Each of the two stabilizer arms on our glass-handling machine ends in a roller. It normally hangs clear of the floor, and it must catch the machine when it starts to lean, even while driving at a walk.

The roller turns on a 24.7 mm steel spindle, between a collar and an end cap 93 mm apart. The spindle slopes down 14 degrees toward its outer end. Its axis is 76 mm above a level floor at the collar and 54 mm at the cap. Leave 10 to 23 mm between roller and floor.

The worst load is 5.3 kN, and it comes on near the outer end. Shop floors must not be marked, nobody will grease it, and it works in wet and grit. 80 a year.

The sloping spindle sets the diameter. At 80 mm the lowest point of the roller is 17 mm above a level floor, in the middle of the allowed gap.

A steel roller would mark finished floors and rust onto its spindle. Acetal runs dry on steel, takes up little water and turns cleanly. The load sits 8 mm from the outer end, so only about the last 21 mm of the bore bears it, at some 10 MPa on average. Acetal stands that without a bearing. The 25 mm bore leaves 0.3 mm of play for grit and for the plastic's own movement.

It is 92 mm long, which leaves 0.5 mm free at each end. Because the axis slopes, the floor meets the outer corner first. An 8 mm chamfer moves that contact in from the end face and makes the corner blunter, so it is less likely to chip. Both ends are the same, so the roller cannot be fitted the wrong way round.

Turned from bar in two chuckings, with 1 mm lead-ins at the bore.

The part in CadQuery (millimetres):

```python
"""Roller."""

import cadquery as cq

LEAD = 1  # lead-in chamfer
ROLLER_D = 80
ROLLER_L = 92
ROLLER_BORE = 25

r, bore = ROLLER_D / 2, ROLLER_BORE / 2

# half section (radius, z)
result = (
    cq.Workplane("XZ")
    .polyline([
        (bore + LEAD, 0),
        (r - 8, 0),
        (r, 8),
        (r, ROLLER_L - 8),
        (r - 8, ROLLER_L),
        (bore + LEAD, ROLLER_L),
        (bore, ROLLER_L - LEAD),
        (bore, LEAD),
    ])
    .close()
    .revolve(360, (0, 0, 0), (0, 1, 0))
)
```
